The hull of a 2.5 kg soil-testing rover joins its suspension, 7.2 V pack and drive board, and keeps most of the dust off them. Measured from the centre plane, front axle and floor (x, y, z in mm), 3 mm wishbone pins run along y at x ±30, z 71, through arms 10 wide centred on y 0; front springs of 7 bore push up at x ±50, z 77 with up to 34 N; a 4 mm pin at y 142, z 46 hinges a rear axle tongue 32 wide, whose springs push forward at x ±8, y 134, z 72. The pack (51 x 87 x 15) enters from below at z 38, centred on y 78, under a 56 x 80 board at z 62; a steering servo (13 x 29) has its shaft at x 0, y 0, a bumper meets the nose at y -78, and a deck closes the top at z 82; three hulls are needed a year. A door on two M3 screws (x 0, y 29.2 and 126.8) shuts the pack in from below and covers the four rear deck screws. The steering's tie rods leave through the sides at y 16, z 72, and leads through 10 mm grommet holes at x 32, y 100, z 73 and x -22, y 134, z 73. The wall at x -32 holds the main switch (cut-out 19.2 x 12.9, at y 78, z 73) and an 8 mm charging socket (y 56, z 73), and the nose holds a 5 mm water nozzle at x -18, z 50.

Three a year rules out a mould, so I print the hull upright in ABS with 2.4 mm walls. The front is 48 mm wide, which leaves the wishbone pins outside the walls. Behind y 22 it widens to 64 mm, and the 59.2 mm inside takes the 56 mm board.

Each wishbone runs between two plates 3.8 mm thick, with 0.2 mm clearance a side. The plates rise into a tower whose roof takes the 34 N of the spring, and a short spigot centres the coil. The rear hinge has two ears 4.8 mm thick. All the hinge bores are reamed after printing to 0.03 mm under the pins, because a printed hole would not hold them reliably.

The pack goes in through a floor opening with 0.3 mm round it. Two cross bars lie 0.3 mm above it; they hold it down and carry the board's bosses. The deck's screws are driven from below through eight towers, so the deck can come off with everything on it.

CAD program (FreeCAD, mm):

```python
"""Tub."""

import FreeCAD as App
import Part
from FreeCAD import Vector
from math import copysign

PITCH = 8
LEAD_IN = 0.3
GRIP = 0.04  # the spring spigots are this much larger than the coils' bore
PLAY = 0.2  # between printed faces that run
WHEELBASE = 240
TYRE_R = 64
END_PLAY = 0.3
AXLE_Z = TYRE_R
WALL = 2.4
TUB_Z, RIM_Z, NOSE_Y, WAIST_Y, TAIL_Y = 38, 82, -78, 22, 134
NOSE_HALF, TUB_HALF = 24, 32
SCREW_PILOT = 2.3
BOSS_D = 7
SMALL_PILOT, SMALL_CLEAR = 1.7, 2.5
INSERT_D = 4
INSERT_LONG = 6
DECK_SCREWS = [(s * x, y) for x, y in ((18.5, -38), (18.5, 0), (26.5, 27.5), (10, 128.5)) for s in (-1, 1)]
DECK_SCREW_Z = RIM_Z - 4.6
PACK = (51, 87, 15)
PACK_Y = 78
DOOR_SCREWS = [(0, PACK_Y + s * 48.8) for s in (-1, 1)]
BOARD_Y = 78
BOARD_Z = 62
BOARD_SCREWS = [(s * 24, t * 36) for s in (-1, 1) for t in (-1, 1)]
SWITCH_Y, SWITCH_Z, SWITCH_CUTOUT, JACK_Y, JACK_THREAD = 78, 73, (19.2, 12.9), 56, 8
DRAIN_HOLE = (0, -64)
REAR_LEAD_HOLE = (-22, 73)
SIDE_LEAD_HOLE = (100, 73)
GROMMET_HOLE = 10
LEAD_SLOT = 3
WISHBONE_X = 30
WISHBONE_Z = 71
WISHBONE_WIDE = 10
DOWEL_D = 3
DOWEL_GRIP = 0.03
SPRING_X = 50
SPRING_Z = 60
SPRING_FITTED = 17
SPRING_BORE = 7
SPRING_SPIGOT_HIGH = 2.5
STEER_SERVO_OFFSET = 7
STEER_FLANGE_UP = 17
STEER_SCREW_PITCH = 35
TIE_ROD_NOTCH_Z = 66
BOX_RIGHT = 13.6
POD_PIVOT = (-98, -18)
POD_PIN_D = 4
POD_SPRING_X = 8
POD_SPRING_Y = 8
BUMPER_LOW_Z = 60
BUMPER_RIB_X = 31.5
BUMPER_RIB_WIDE = 9
BUMPER_LOW_SCREWS, BUMPER_TOP_SCREWS = [(s * 6, 46) for s in (-1, 1)], [(s * 17, 72) for s in (-1, 1)]
BUMPER_SCREWS = BUMPER_LOW_SCREWS + BUMPER_TOP_SCREWS
NOZZLE_AT, NOZZLE_DIP, NOZZLE_SWING, NOZZLE_D = (-18, NOSE_Y + 2, 50), 22, 4, 5  # the jet points forward, 22 degrees down and 4 degrees outward


def side(x, y, z):
    """A piece whose Z lies across the rover; its X points backward."""
    return App.Placement(Vector(x, y, z), App.Rotation(Vector(1, 1, 1), 120))


def front(x, y, z):
    """A piece whose Z points forward and whose Y points up."""
    return App.Placement(Vector(x, y, z), App.Rotation(Vector(1, 0, 0), 90))


def slab(x0, x1, y0, y1, z0, z1):
    return Part.makeBox(abs(x1 - x0), abs(y1 - y0), abs(z1 - z0), Vector(min(x0, x1), min(y0, y1), min(z0, z1)))


def rod(d, z0, z1, spots=((0, 0),), place=App.Placement()):
    """Round bosses or holes along Z of place."""
    return [Part.makeCylinder(d / 2, abs(z1 - z0), Vector(x, y, min(z0, z1))).transformed(place.toMatrix()) for x, y in spots]


def prism(points, z0, z1, radius=0, place=App.Placement()):
    corners = [Vector(x, y, z0) for x, y in points]
    solid = Part.Face(Part.makePolygon(corners + corners[:1])).extrude(Vector(0, 0, z1 - z0))
    if radius:
        solid = solid.makeFillet(radius, [e for e in solid.Edges if e.BoundBox.ZLength > abs(z1 - z0) / 2])
    return solid.transformed(place.toMatrix())


def bore(d, mouth, end, spot, place):
    """A hole down along Z of place, with a lead-in at its mouth."""
    r, (x, y) = d / 2, spot
    hole = Part.makeCylinder(r, mouth - LEAD_IN - end, Vector(x, y, end))
    lead_in = Part.makeCone(r, r + LEAD_IN, LEAD_IN, Vector(x, y, mouth - LEAD_IN))
    return [shape.transformed(place.toMatrix()) for shape in (hole, lead_in)]


def spigot(at, direction, more):
    """A seat for a spring's end coil."""
    r = (SPRING_BORE + more) / 2
    straight = SPRING_SPIGOT_HIGH - 2 * LEAD_IN
    return [
        Part.makeCylinder(r, straight, at, direction),
        Part.makeCone(r, r - 2 * LEAD_IN, 2 * LEAD_IN, at + direction * straight, direction),
    ]


NOZZLE_PLACE = App.Placement(Vector(*NOZZLE_AT), App.Rotation(Vector(0, 0, 1), -NOZZLE_SWING) * App.Rotation(Vector(1, 0, 0), 90 + NOZZLE_DIP))
JACK_PLACE = App.Placement(Vector(-TUB_HALF, JACK_Y, SWITCH_Z), App.Rotation(Vector(0, 1, 0), -90))
STEER_SCREWS = [(0, -STEER_SERVO_OFFSET + s * STEER_SCREW_PITCH / 2) for s in (-1, 1)]
POD_HALF = BOX_RIGHT + WALL
GROMMET_PLACES = [
    front(REAR_LEAD_HOLE[0], TAIL_Y, REAR_LEAD_HOLE[1]) * App.Placement(Vector(), App.Rotation(Vector(0, 1, 0), 180)),
    side(TUB_HALF, *SIDE_LEAD_HOLE),
]


def tub_plan(inset=0):
    right = [(NOSE_HALF - inset, NOSE_Y + inset), (NOSE_HALF - inset, WAIST_Y + inset), (TUB_HALF - inset, WAIST_Y + inset), (TUB_HALF - inset, TAIL_Y - inset)]
    return right + [(-x, y) for x, y in right[::-1]]


floor, roof = TUB_Z + WALL, SPRING_Z + SPRING_FITTED
cheek_in, cheek_out = WISHBONE_WIDE / 2 + PLAY, 9
tower = [(NOSE_HALF - 1, WISHBONE_Z - 17), (WISHBONE_X + 5, WISHBONE_Z - 5), (SPRING_X + 6, roof), (SPRING_X + 6, RIM_Z), (NOSE_HALF - 1, RIM_Z)]
ear_x = BUMPER_RIB_X + BUMPER_RIB_WIDE / 2
ear = [(NOSE_HALF - 2, NOSE_Y), (ear_x, NOSE_Y), (ear_x, NOSE_Y + WALL), (NOSE_HALF, NOSE_Y + 16), (NOSE_HALF - 2, NOSE_Y + 16)]
pivot_y, pivot_z = WHEELBASE + POD_PIVOT[0], AXLE_Z + POD_PIVOT[1]
upright, across = front(0, 0, 0), side(0, 0, 0)

part = prism(tub_plan(), TUB_Z, RIM_Z, 2)
part = part.cut(prism(tub_plan(WALL), floor, RIM_Z, 2))
for s in (-1, 1):
    # spring towers, which also carry the wishbones' pins
    for t in (-1, 1):
        part = part.fuse(prism([(s * x, z) for x, z in tower], t * cheek_in, t * cheek_out, place=upright))
    part = part.fuse(slab(s * (SPRING_X - 6), s * (SPRING_X + 6), -cheek_in, cheek_in, roof, RIM_Z)).removeSplitter()
    part = part.fuse(spigot(Vector(s * SPRING_X, 0, roof), Vector(0, 0, -1), GRIP)).removeSplitter()
    part = part.cut(bore(DOWEL_D - DOWEL_GRIP, cheek_out, -cheek_out, (s * WISHBONE_X, WISHBONE_Z), upright))
    # two ears back the bumper's rib; the reamer for the wishbone's pin passes between them
    for z in (BUMPER_LOW_Z - 4, RIM_Z - 8):
        part = part.fuse(prism([(s * x, y) for x, y in ear], z, z + 8)).removeSplitter()
    # notch for the tie rod
    part = part.cut(slab(s * (NOSE_HALF - 4), s * (NOSE_HALF + 1), cheek_out + 1, WAIST_Y - 2, TIE_ROD_NOTCH_Z, RIM_Z))
    # ear and spring spigot of the rear axle
    pod_ear = [(TAIL_Y - 1, TUB_Z), (pivot_y + 6, TUB_Z), (pivot_y + 6, pivot_z + 5), (TAIL_Y - 1, pivot_z + 16)]
    part = part.fuse(prism(pod_ear, s * (POD_HALF + PLAY), s * (POD_HALF + 5), place=across)).removeSplitter()
    part = part.fuse(spigot(Vector(s * POD_SPRING_X, TAIL_Y, AXLE_Z + POD_SPRING_Y), Vector(0, 1, 0), GRIP)).removeSplitter()
part = part.cut(bore(POD_PIN_D - DOWEL_GRIP, POD_HALF + 5, -POD_HALF - 5, (pivot_y, pivot_z), across))

# battery bay: two bars hold the pack down and carry the board
pack_x, pack_y = PACK[0] / 2 + END_PLAY, PACK[1] / 2 + END_PLAY
part = part.cut(slab(-pack_x, pack_x, PACK_Y - pack_y, PACK_Y + pack_y, TUB_Z, floor))
for x, y in BOARD_SCREWS[:2]:
    part = part.fuse(slab(-TUB_HALF + 1, TUB_HALF - 1, BOARD_Y + y - 3.5, BOARD_Y + y + 3.5, TUB_Z + PACK[2] + END_PLAY, BOARD_Z - 4)).removeSplitter()
board_screws = [(x, BOARD_Y + y) for x, y in BOARD_SCREWS]
part = part.fuse(rod(BOSS_D, BOARD_Z - 4, BOARD_Z, board_screws)).removeSplitter()
part = part.cut(rod(SCREW_PILOT, TUB_Z + PACK[2], BOARD_Z, board_screws))
for x, y in DOOR_SCREWS:
    part = part.fuse(slab(-BOSS_D, BOSS_D, y - 5, y + 5, floor, floor + 9)).removeSplitter()
part = part.fuse(slab(-NOSE_HALF, NOSE_HALF, WAIST_Y, WAIST_Y + WALL, floor, floor + 9)).removeSplitter()
part = part.cut(rod(INSERT_D, TUB_Z, TUB_Z + INSERT_LONG + 1, DOOR_SCREWS))

# towers for the deck's screws, each filled in to the walls beside it
tower_r = (BOSS_D + 1) / 2
part = part.fuse(rod(2 * tower_r, floor, RIM_Z, DECK_SCREWS)).removeSplitter()
for x, y in DECK_SCREWS:
    if y < WAIST_Y + PITCH:
        part = part.fuse(slab(x, x + copysign(tower_r, x), y - tower_r, y + tower_r, floor, RIM_Z)).removeSplitter()
    if y > WAIST_Y:
        part = part.fuse(slab(x - tower_r, x + tower_r, y, y + copysign(tower_r, y - PACK_Y), floor, RIM_Z)).removeSplitter()
part = part.cut(rod(SMALL_CLEAR, DECK_SCREW_Z, RIM_Z, DECK_SCREWS))
part = part.cut(rod(5, TUB_Z, DECK_SCREW_Z, DECK_SCREWS))
part = part.cut(rod(4, TUB_Z, floor, [DRAIN_HOLE]))
part = part.fuse(rod(5, floor, floor + STEER_FLANGE_UP, STEER_SCREWS)).removeSplitter()
for x, y in STEER_SCREWS:
    part = part.fuse(slab(x, NOSE_HALF - 1, y - WALL / 2, y + WALL / 2, floor, floor + STEER_FLANGE_UP)).removeSplitter()
part = part.cut(rod(SMALL_PILOT, floor + STEER_FLANGE_UP - 9, floor + STEER_FLANGE_UP, STEER_SCREWS))
part = part.fuse(rod(BOSS_D, -NOSE_Y - 1, -NOSE_Y - 10, BUMPER_SCREWS, upright)).removeSplitter()
part = part.cut(rod(SCREW_PILOT, -NOSE_Y, -NOSE_Y - 10, BUMPER_SCREWS, upright))
part = part.fuse(rod(NOZZLE_D + 4, -2.5, 2, place=NOZZLE_PLACE)).removeSplitter()
part = part.cut(slab(-NOSE_HALF, NOSE_HALF, NOSE_Y - 5, NOSE_Y, TUB_Z, RIM_Z))
part = part.cut(rod(NOZZLE_D, -3, 6, place=NOZZLE_PLACE))

# main switch, charging socket, and the ways out for the leads, which drop in through slots
switch_y, switch_z = SWITCH_CUTOUT[0] / 2, SWITCH_CUTOUT[1] / 2
part = part.cut(slab(-TUB_HALF, WALL - TUB_HALF, SWITCH_Y - switch_y, SWITCH_Y + switch_y, SWITCH_Z - switch_z, SWITCH_Z + switch_z))
part = part.cut(rod(JACK_THREAD + PLAY, -WALL, 0, place=JACK_PLACE))
for place in GROMMET_PLACES:
    part = part.cut(rod(GROMMET_HOLE, -WALL, 0, place=place))
    slot = slab(-LEAD_SLOT / 2, LEAD_SLOT / 2, 0, RIM_Z - SIDE_LEAD_HOLE[1] + 1, -WALL, 0)
    part = part.cut(slot.transformed(place.toMatrix()))

result = part.removeSplitter()
Part.show(result)
```
